- The back and crown of a robot's head, removable for service.
- Datum: the nodding axis on the head's centre plane; y runs backward, z up.
- Styled surface: 150 mm wide, widest at about y 14; crown at z 200, back of the head at y 104.
- The face's rear edge lies at y -14; the neck enters below z -25.
- Inner frame: each side ends at x ±61 and has two M3 threads at y 2, z 92 and 116. Spacer sleeves, 6 mm across and 5 long, stand on them, under 9 mm washers.
- Ears: discs of 70 mm diameter, centred at y 24, z 104, with flat backs at x ±66. These are hollowed over the washers and screw heads, and magnets in the hollows hold the ears to the screws.
- Load: a visitor pushes sideways with 50 N.
- Painted, indoors. 100 a year.

The head is widest behind its seam with the face, and both ears sit in recesses. A forming tool couldn't leave such a shape, so the skull is rotomoulded in PA6 with a 3 mm wall and then opened on the router in front and below.

The edge stands at y -13.75, which leaves 0.25 mm to the face. A flat round seat, 70.4 mm across, is sunk into each side at x ±66 for the ear. It doubles as the fixing face, since the mould controls the outside while the inside varies.

Each seat has two 6.5 mm holes that pass the 6 mm sleeves. The wall's inner face is at x ±63, 2 mm clear of the frame, so its uneven inside touches nothing. A 50 N push hangs on two washers: about 30 mm² each, 0.8 MPa on the nylon. The ears then hide the screws.

The part in FreeCAD (millimetres):

```python
"""Skull. Hangs on four sleeves, between washers on its moulded ear seats; nothing touches its inside.

Here z is the height above the floor: the nodding axis, the brief's datum, lies at z 1400."""

import FreeCAD as App
import Part
from FreeCAD import Vector
import math

HEAD = ((1367, 44, -50, 55, 5, 2, 2), (1375, 50, -62, 59, 5, 1.9, 2), (1382, 54, -76, 62, 5, 1.75, 2), (1392, 57, -82, 65, 5, 1.75, 2),
        (1406, 63, -83, 69, 6, 1.9, 2.1), (1420, 68, -84, 75, 7, 2.1, 2.1), (1440, 72, -84, 84, 9, 2.3, 2.2),
        (1465, 74, -83, 94, 12, 2.5, 2.3), (1490, 75, -83, 101, 14, 2.6, 2.4), (1515, 75, -84, 104, 14, 2.5, 2.4),
        (1540, 74, -81, 102, 14, 2.4, 2.4), (1560, 70, -72, 95, 14, 2.3, 2.3), (1578, 59, -57, 82, 13, 2.15, 2.15),
        (1591, 41, -35, 61, 13, 2, 2), (1598, 20, -11, 37, 13, 2, 2), (1600, 2, 11, 15, 13, 2, 2))
WALL = 3
SEAM = 0.5
FRAME_HALF = 14
SKULL_SCREWS = (2, 12)
SKULL_HOLE = 6.5
HEAD_BOTTOM = 1375
EAR_Y = 24
EAR_Z = 1504
EAR_D = 70
EAR_X = 66


def polar(radius, angle):
    return radius * math.cos(math.radians(angle)), radius * math.sin(math.radians(angle))


def box(x, y, z):
    """A block between limits, as a solid."""
    return Part.makeBox(x[1] - x[0], y[1] - y[0], z[1] - z[0], Vector(x[0], y[0], z[0]))


def profile(rows):
    """The rows as a smooth function of u, 0 to 1 along the outline: a natural cubic spline through each column."""
    run = [0]
    for a, b in zip(rows, rows[1:]):
        run.append(run[-1] + math.hypot(b[0] - a[0], max(abs(q - p) for p, q in zip(a[1:4], b[1:4]))))
    knots = [s / run[-1] for s in run]
    steps = [b - a for a, b in zip(knots, knots[1:])]
    bends = []
    for column in zip(*rows):
        rates = [(b - a) / h for a, b, h in zip(column, column[1:], steps)]
        bend = [0.0] * len(rows)
        for _ in range(40):
            for k in range(1, len(rows) - 1):
                bend[k] = (6 * (rates[k] - rates[k - 1]) - steps[k - 1] * bend[k - 1] - steps[k] * bend[k + 1]) / (2 * (steps[k - 1] + steps[k]))
        bends.append(bend)

    def row(u):
        k = min(max(sum(knot <= u for knot in knots) - 1, 0), len(steps) - 1)
        t, h = (u - knots[k]) / steps[k], steps[k]
        return [a * (1 - t) + b * t + h * h / 6 * (m[k] * ((1 - t) ** 3 - 1 + t) + m[k + 1] * (t ** 3 - t))
                for a, b, m in zip(rows[k], rows[k + 1], bends)]
    return row


head_row = profile(HEAD)


def spot(u, turn, depth=0.0):
    """The point of the skin at u, turn degrees round from the front toward +x, and depth under its surface."""
    z, half, ahead, behind, mid, full_ahead, full_behind = head_row(u)
    c, s = polar(1, turn)
    n, reach = (full_ahead, mid - ahead) if c > 0 else (full_behind, behind - mid)
    r = (abs(s) ** n + abs(c) ** n) ** (-1 / n)
    point = Vector(half * r * s, mid - reach * r * c, z)
    return point - outward(u, turn) * depth if depth else point


def outward(u, turn):
    """The skin's normal there."""
    across = spot(u, turn + 0.5) - spot(u, turn - 0.5)
    normal = across.cross(spot(u + 0.001, turn) - spot(u - 0.001, turn))
    normal.normalize()
    return normal


def loop(points):
    curve = Part.BSplineCurve()
    curve.interpolate(Points=points, PeriodicFlag=True, Parameters=[float(i) for i in range(len(points) + 1)])
    return Part.Wire([curve.toShape()])


def levelled(points):
    z = sum(p.z for p in points) / len(points)
    return [Vector(p.x, p.y, z) for p in points]


def lofted(loops):
    """A solid through closed loops of points, with level ends."""
    wires = [loop(points) for points in (levelled(loops[0]), *loops[1:-1], levelled(loops[-1]))]
    return Part.makeLoft(wires, True, False, False, 8)


TURNS = [7.5 * i for i in range(48)]


def skin(depth=0.0, count=36):
    """All that lies deeper than depth under the skin."""
    return lofted([[spot(k / (count - 1), turn, depth) for turn in TURNS] for k in range(count)])


def skull_form(depth):
    """The bare head, with a flat seat sunk into each side for an ear."""
    body = skin(depth)
    for side in (1, -1):
        r = EAR_D / 2 + 0.2 + depth
        seat = Part.makeCone(r, r + 0.5, 20 + depth, Vector(0, 0, -depth))
        if depth:
            rim = [e for e in seat.Edges if isinstance(e.Curve, Part.Circle) and e.Curve.Radius < r + 0.1]
            seat = seat.makeFillet(depth, rim)
        turned = App.Rotation(Vector(0, side, 0), Vector(0, 0, 1), Vector(side, 0, 0), "ZXY")
        place = App.Placement(Vector(side * EAR_X, EAR_Y, EAR_Z), turned)
        body = body.cut(seat.transformed(place.toMatrix()))
    return body


skull = skull_form(0).common(box((-100, 100), (SEAM / 2 - FRAME_HALF, 130), (HEAD_BOTTOM, 1620)))
skull = skull.cut(skull_form(WALL))
for side in (1, -1):
    for k in (1, -1):
        start = Vector(side * EAR_X, SKULL_SCREWS[0], EAR_Z + k * SKULL_SCREWS[1])
        skull = skull.cut(Part.makeCylinder(SKULL_HOLE / 2, WALL, start, Vector(-side, 0, 0)))

result = skull
Part.show(result)
```
